A slide-in drone battery needs a top that closes its ABS case for good. Measured from the case's rim and front end, the rim is 55 mm long and 27.6 mm wide, narrows by 1.4 mm a side over the first 3.5 mm, has 1 mm walls, and carries 1.5 mm deep finger ears that stand out 1.4 mm a side at the tail. The cell inside, 25 mm wide, rises 2.5 mm above the rim and a socket at the front 0.7 mm, while the aircraft's deck passes 4.6 mm above it. When the pack is pushed home, its front face must stop against two fixed ribs that begin 7 mm either side of the centre line.

Between a cell 2.5 mm above the rim and a deck at 4.6 mm there is room for little more than a skin. The lid is 4.3 mm high with a 1 mm top, so it runs 0.3 mm under the deck and leaves 0.8 mm over the cell.

It is injection moulded in ABS, like the case, so that the two can be welded. A weld closes the pouch in without screws, which would need bosses that the width does not allow. Tongues at the front and tail reach 1 mm down inside the rim and hold the lid in place while it is welded. An ultrasonic weld between two flat faces would start unevenly and take longer, right beside the pouch, so the face that meets the rim carries a pointed ridge 0.3 mm high and 0.6 mm wide at its foot, along the middle of the rim's 1 mm wall. Until it melts, the lid stands 0.3 mm high, with the tongues still 0.7 mm inside the rim. The melt then spreads over the wall as a film of at most 0.1 mm, which leaves at least 0.2 mm under the deck. The ridge is left out over two slots in the case's front wall, where the aircraft's contact blades pass 0.6 mm under the lid and there is no rim to weld to.

The outline follows the case, with its tapered nose and ears, so nothing catches as the pack slides in. The front face is left plain where it meets the two ribs, and the upper edges are rounded by 0.8 mm.

The model, in CadQuery:

```python
"""Pack lid, the way up it is fitted. The case's rim is at z = 27 and its front end at y = -10; the front faces -y, and left is +x."""

from math import atan2, cos, pi, radians, sin, tan
import cadquery as cq

SIDES = (1, -1)
THIN = 1.0
PLAY = 0.1
GRIP = 0.05
DRAFT = 1.0
RIB_DRAFT = 0.6
PACK_W = 27.6
PACK_FRONT = -10
PACK_BACK = 45
PACK_SEAM = 27
PACK_TOP = 31.3
PACK_NOSE = (1.4, 3.5)
PACK_EAR = 1.4
CONTACT_X = 3.5
RIDGE = 0.3  # height of the weld's ridge, and half the width of its foot


def rise(run, angle):
    return abs(run) * tan(radians(angle))


def both(x, y):
    """A point and its mirror image."""
    return [(s * x, y) for s in SIDES]


# The rounded corners of the pack's outline: centre, radius, and the angles where the arc starts and ends
NOSE_TURN = atan2(*PACK_NOSE)
PACK = [
    (PACK_W / 2 - PACK_NOSE[0] - 1.6 * tan((pi / 2 - NOSE_TURN) / 2), PACK_FRONT + 1.6, 1.6, -pi / 2, -NOSE_TURN),
    (PACK_W / 2 - 4, PACK_FRONT + PACK_NOSE[1] + 4 * tan(NOSE_TURN / 2), 4, -NOSE_TURN, 0),
    (PACK_W / 2 - 1.6, PACK_BACK - 1.6, 1.6, 0, pi / 2),
]
PACK += [(-x, y, r, pi - end, pi - start) for x, y, r, start, end in reversed(PACK)]


def outline(plane, inset):
    """Draws the pack's outline on a workplane, moved inward by inset."""
    arcs = [
        [(x + (r - inset) * cos(a), y + (r - inset) * sin(a)) for a in (start, (start + end) / 2, end)]
        for x, y, r, start, end in PACK
    ]
    path = plane.moveTo(*arcs[-1][2])
    for start, middle, end in arcs:
        path = path.lineTo(*start).threePointArc(middle, end)
    return path.close()


def pad(z0, z1, draft=DRAFT, inset=0.0):
    """The pack's outline raised from z0 to z1, narrowing by the draft."""
    foot = outline(cq.Workplane("XY", origin=(0, 0, z0)), inset)
    return outline(foot.workplane(offset=z1 - z0), inset + rise(z1 - z0, draft)).loft(ruled=True)


part = pad(PACK_SEAM, PACK_TOP).faces(">Z").edges().fillet(0.8)

ears = (
    cq.Workplane("XY", origin=(0, 0, PACK_SEAM))
    .pushPoints(both(PACK_W / 2 + (PACK_EAR - 2) / 2, PACK_BACK - 0.75))
    .rect(PACK_EAR + 2, 1.5)
    .extrude(PACK_TOP - 1 - PACK_SEAM, taper=DRAFT)
)
part = part.union(ears).cut(pad(PACK_SEAM, PACK_TOP - THIN, inset=THIN + PLAY))

for y, way, end in ((PACK_FRONT, 1, 10.5), (PACK_BACK, -1, 12.4)):  # tongues that locate the lid for welding
    middle = (7 + end) / 2
    rib = (
        cq.Workplane("XY", origin=(0, 0, PACK_TOP - 0.6))
        .pushPoints(both(middle, y + way * 1.35))
        .rect(end - 7, 1.5)
        .extrude(PACK_SEAM - PACK_TOP + 0.6, taper=RIB_DRAFT)
    )
    tongue = (
        cq.Workplane("XY", origin=(0, 0, PACK_SEAM))
        .pushPoints(both(middle, y + way * (THIN + GRIP + 2) / 2))
        .rect(end - 7.2, 2 - THIN - GRIP)
        .extrude(-1)
    )
    part = part.union(rib).union(tongue)

# the ridge that starts the weld, along the middle of the rim's wall; its tip is 0.04 wide
ridge = pad(PACK_SEAM, PACK_SEAM - RIDGE, 43, THIN / 2 - RIDGE).cut(
    pad(PACK_SEAM, PACK_SEAM - RIDGE, -43, THIN / 2 + RIDGE)
)
# None over the case's slots for the contact blades
gaps = (
    cq.Workplane("XY", origin=(0, 0, PACK_SEAM))
    .pushPoints(both(CONTACT_X, PACK_FRONT + 0.5))
    .box(2, 3, 2)
)
part = part.union(ridge.cut(gaps))

result = part
```
